Everything else in a pocket monocular hangs on this piece. Sizes in mm, z forward.

Light axes: A (-11.67, 0), B (0, 11.67), C (11.67, 0); 12.3, 11 and 10 clear.
- Barrel, front of A: M15 x 0.5 spigot 3.5 long, shoulder at z 1.3, 3.9 Nm bending.
- Eyepiece tube, back of C: M15 x 0.5 spigot 4.7 long, shoulder at z -10.3. Its cell stops at z -4.
- Two prisms, round-ended 29 x 13 bases: over B-C at z -2.8, over A-B at z -5, square within 0.5 degrees.
- Their caps: round-ended flanges 32.6 x 15.4, undersides at z -0.7 and -7.1. Each has two M1.6 x 3 screws 8.7 either side of centre, the inner one 2.2 nearer C or A. At each screw an ear of the flange, 3.5 wide, reaches 1.2 past the screw's centre. Clips 3.5 wide hook 0.6 below the flange, 2 outside the screws.
- A doubled 1.2 cord.

50,000 a year, carried in pockets.

At 50,000 a year I die-cast the plate in aluminium A380 and machine only what must be true: prism pockets, light holes, boss faces, ports and screw holes. The sides have 1.5 degrees of draft from one parting plane. Black paint finishes it, with the pockets' flanks and the threads masked: a film of 0.025 mm on both flanks would use up a prism's 0.05 mm of play.

The plate is 7.8 mm thick. That leaves a 2.2 mm web between the two pockets, and 1.2 mm between each port and the pocket behind it. Bosses 17.3 mm across lift the shoulders to their heights and lengthen the threads.

Each pocket is 0.05 mm wider than its prism. Over the 16 mm straight flank that nominal play allows 0.18 degrees, or 0.36 for the pair. Tolerances could take it past the 0.5 asked, so each prism is pressed to one flank, the datum.

The caps' recesses are cast 0.1 mm clear all round, with notches for the clips. The inner clip's leg drops into a slot; the outer one hooks over the plate's edge. An eye with a 2.6 mm hole takes the doubled cord. There is also a sunk label field and an ejector mark.

CAD program (FreeCAD, mm):

```python
"""Body plate."""

import math
import FreeCAD as App
import Part
from FreeCAD import Vector

SHIFT = 16.5  # each prism moves the beam sideways by this much
HALF = SHIFT / math.sqrt(2)
FRONT_PORT, MIDDLE, REAR_PORT = (-HALF, 0), (0, HALF), (HALF, 0)
LIGHT_HOLES = {FRONT_PORT: 12.3, MIDDLE: 11, REAR_PORT: 10}
FINE = 0.5
PLATE_T, LOBE_R, WAIST_R, EDGE_R, DRAFT = 7.8, 10.4, 10, 0.6, 1.5
PARTING = EDGE_R - PLATE_T
WAIST_Y = -math.sqrt((LOBE_R + WAIST_R) ** 2 - HALF**2)
BOSS_D, FRONT_BOSS_H, REAR_BOSS_H, BOSS_R = 17.3, 1.3, 2.5, 0.5
PORT_D, PORT_FLOOR, PORT_RUN_OUT = 15, 3.8, 0.8  # M15 x 0.5
PORT_MOUTH_D, PORT_MOUTH_L = 15.1, 1.2  # takes the run-out of a spigot's thread
RECESS_DEPTH, CAP_PLAY, SEAT_DRAFT = 0.7, 0.2, 5  # cast seat of a cap's flange
POCKET_DEPTH, POCKET_END_PLAY, PRISM_PLAY = 2.8, 0.2, 0.05  # the pocket's inner flank is the datum that squares the prism
MARK_D, MARK_DEPTH, MARK_OUT = 3, 0.2, 7.4  # ejector mark
LABEL_L, LABEL_PAST, LABEL_DEPTH = 19.5, 4.3, 0.15  # sunk field for a label, on the edge
EYE_Y, EYE_D, EYE_HOLE, EYE_T = -8.2, 5.6, 2.6, 2.6  # eye for the cord
SCREW_D = 1.6
TAP_DRILL, TAP_DEPTH, DRILL_DEPTH = 1.25, 2.9, 3.5  # under the cap's seat
NOTCH_L, NOTCH_OUT, NOTCH_R = 3.9, 2.4, 0.3  # a notch takes an ear of the cap and its clip
SLOT_W, SLOT_OUT, SLOT_DEPTH = 1.5, 2.3, 1.5  # for the inner clip's leg
PRISM_L = 29
PRISM_W = 13
CAP_L = 31.8
CAP_W = 14.6
FLANGE_W = 0.4
SCREW_OUT = 8.7
INNER_CLIP_X = 2.2  # keeps the front and rear screws apart


def minor(d, pitch):
    """Bore for an inside thread."""
    return d - pitch


FRONT = App.Placement()
REAR = App.Placement(Vector(0, 0, -PLATE_T), App.Rotation(Vector(0, 1, 0), 180))
BOSSES = [(FRONT, FRONT_BOSS_H), (REAR, REAR_BOSS_H)]
SEAT = App.Placement(Vector(HALF / 2, HALF / 2, 0), App.Rotation(Vector(0, 0, 1), -45))
POCKET = SEAT * App.Placement(Vector(0, PRISM_PLAY / 2, 0), App.Rotation())
POCKET_L, POCKET_W = PRISM_L + POCKET_END_PLAY, PRISM_W + PRISM_PLAY
CLIP_PLACES = [(0, SCREW_OUT), (INNER_CLIP_X, -SCREW_OUT)]


def placed(shape, place):
    shape = shape.copy()
    shape.Placement = place * shape.Placement
    return shape


def spread(height, draft):
    """How far a drafted wall leans over its height."""
    return height * math.tan(math.radians(draft))


def wire(z, *runs):
    """Wire at height z; two points make a line, three an arc."""
    edges = []
    for run in runs:
        points = [Vector(x, y, z) for x, y in run]
        curve = Part.Arc(*points) if len(points) == 3 else Part.LineSegment(*points)
        edges.append(curve.toShape())
    return Part.Wire(edges)


def slot(length, width, z=0):
    a, r = (length - width) / 2, width / 2
    return wire(
        z,
        [(-a, -r), (a, -r)],
        [(a, -r), (a + r, 0), (a, r)],
        [(a, r), (-a, r)],
        [(-a, r), (-a - r, 0), (-a, -r)],
    )


def rounded_rect(length, width, r, z):
    x, y = length / 2, width / 2
    c = r * (1 - 1 / math.sqrt(2))
    return wire(
        z,
        [(-x + r, -y), (x - r, -y)],
        [(x - r, -y), (x - c, -y + c), (x, -y + r)],
        [(x, -y + r), (x, y - r)],
        [(x, y - r), (x - c, y - c), (x - r, y)],
        [(x - r, y), (-x + r, y)],
        [(-x + r, y), (-x + c, y - c), (-x, y - r)],
        [(-x, y - r), (-x, -y + r)],
        [(-x, -y + r), (-x + c, -y + c), (-x + r, -y)],
    )


def hole(x, y, top, d, depth):
    return Part.makeCylinder(d / 2, depth, Vector(x, y, top - depth))


def plate_outline(z, inset=0):
    lobe_r, waist_r = LOBE_R - inset, WAIST_R + inset
    k = lobe_r / math.sqrt(2)
    # where the waist touches the rear lobe
    share = lobe_r / (lobe_r + waist_r)
    touch_x, touch_y = HALF * (1 - share), WAIST_Y * share
    return wire(
        z,
        [(HALF + k, k), (k, HALF + k)],
        [(k, HALF + k), (0, HALF + lobe_r), (-k, HALF + k)],
        [(-k, HALF + k), (-HALF - k, k)],
        [(-HALF - k, k), (-HALF - k, -k), (-touch_x, touch_y)],
        [(-touch_x, touch_y), (0, WAIST_Y + waist_r), (touch_x, touch_y)],
        [(touch_x, touch_y), (HALF + k, -k), (HALF + k, k)],
    )


def plate_blank(stock=0):
    """The outside of the plate as it is cast, with stock on the two bosses."""
    core = Part.makeLoft(  # what stays under the label field
        [
            plate_outline(PARTING, LABEL_DEPTH),
            plate_outline(PARTING + PLATE_T, LABEL_DEPTH + spread(PLATE_T, DRAFT)),
        ],
        True,
        True,
    )
    field = Part.makeBox(
        LOBE_R,
        LABEL_L,
        PLATE_T,
        Vector(-SHIFT / 2 - 1.5 * LOBE_R, LABEL_PAST - LABEL_L, -PLATE_T),
    )
    field = placed(field, SEAT).cut(core)
    field = field.cut(core.mirror(Vector(0, 0, PARTING), Vector(0, 0, 1)))

    upper = Part.makeLoft(
        [plate_outline(PARTING), plate_outline(0, spread(-PARTING, DRAFT))], True, True
    )
    top = max(upper.Faces, key=lambda face: face.CenterOfMass.z)
    upper = upper.makeFillet(EDGE_R, top.Edges)
    lower = Part.Face(plate_outline(PARTING)).extrude(Vector(0, 0, -EDGE_R))
    bottom = min(lower.Faces, key=lambda face: face.CenterOfMass.z)
    lower = lower.makeFillet(EDGE_R - LABEL_DEPTH, bottom.Edges)
    plate = upper.fuse(lower).cut(field)

    for side, height in BOSSES:
        foot = side * App.Placement(Vector(*FRONT_PORT, 0), App.Rotation())
        boss_h = height + stock
        boss = Part.makeCone(BOSS_D / 2, BOSS_D / 2 - spread(boss_h, 2 * DRAFT), boss_h)
        plate = plate.fuse(placed(boss, foot))
        foot_edge = min(
            plate.Edges, key=lambda edge: edge.CenterOfMass.distanceToPoint(foot.Base)
        )
        plate = plate.makeFillet(BOSS_R, [foot_edge])

    lean = spread(EYE_T, 2 * DRAFT)
    eye = Part.makeLoft(
        [slot(2 * EYE_D, EYE_D), slot(2 * EYE_D - 2 * lean, EYE_D - 2 * lean, EYE_T)],
        True,
        True,
    )
    eye = placed(
        eye,
        App.Placement(
            Vector(0, EYE_Y + EYE_D / 2, PARTING), App.Rotation(Vector(0, 0, 1), 90)
        ),
    )
    eye_hole = Part.makeCone(
        EYE_HOLE / 2,
        EYE_HOLE / 2 + spread(EYE_T, 3 * DRAFT),
        EYE_T,
        Vector(0, EYE_Y, PARTING),
    )
    mark = hole(-SHIFT / 2 - MARK_OUT, -SHIFT / 2, 0, MARK_D, MARK_DEPTH)
    return plate.fuse(eye).cut(eye_hole).cut(placed(mark, SEAT))


def notch(x, y, floor, width, height):
    lean = spread(height, SEAT_DRAFT)
    return Part.makeLoft(
        [
            rounded_rect(NOTCH_L, width, NOTCH_R, floor),
            rounded_rect(NOTCH_L + 2 * lean, width + 2 * lean, NOTCH_R + lean, floor + height),
        ],
        True,
        True,
    ).translated(Vector(x, y, 0))


def cap_seat():
    """The room that the die leaves for a cap's flange, its ears and clips, and the inner clip's leg."""
    floor, rise = -RECESS_DEPTH, RECESS_DEPTH + 2 * REAR_BOSS_H
    length = CAP_L + 2 * FLANGE_W + CAP_PLAY
    width = CAP_W + 2 * FLANGE_W + CAP_PLAY
    lean = spread(rise, SEAT_DRAFT)
    seat = Part.makeLoft(
        [slot(length, width, floor), slot(length + 2 * lean, width + 2 * lean, floor + rise)],
        True,
        True,
    )
    for x, y in CLIP_PLACES:
        seat = seat.fuse(notch(x, y, floor, 2 * NOTCH_OUT, RECESS_DEPTH + BOSS_R))
    x, y = CLIP_PLACES[1]
    return seat.fuse(notch(x, y - SLOT_OUT, -SLOT_DEPTH, SLOT_W, SLOT_DEPTH + BOSS_R))


plate = plate_blank()
for side, height in BOSSES:
    depth = height + PORT_FLOOR
    plate = plate.cut(placed(cap_seat(), side * SEAT))
    pocket = Part.Face(slot(POCKET_L, POCKET_W)).extrude(Vector(0, 0, -POCKET_DEPTH))
    plate = plate.cut(placed(pocket, side * POCKET))
    for x, y in CLIP_PLACES:
        for d, deep in [(TAP_DRILL, DRILL_DEPTH), (SCREW_D, TAP_DEPTH)]:
            plate = plate.cut(placed(hole(x, y, -RECESS_DEPTH, d, deep), side * SEAT))
    for d, deep in [
        (minor(PORT_D, FINE), depth),
        (PORT_D, depth - PORT_RUN_OUT),
        (PORT_MOUTH_D, PORT_MOUTH_L),
    ]:
        plate = plate.cut(placed(hole(*FRONT_PORT, height, d, deep), side))
for centre, d in LIGHT_HOLES.items():
    plate = plate.cut(
        hole(*centre, FRONT_BOSS_H, d, FRONT_BOSS_H + PLATE_T + REAR_BOSS_H)
    )

result = plate.removeSplitter()
Part.show(result)
```
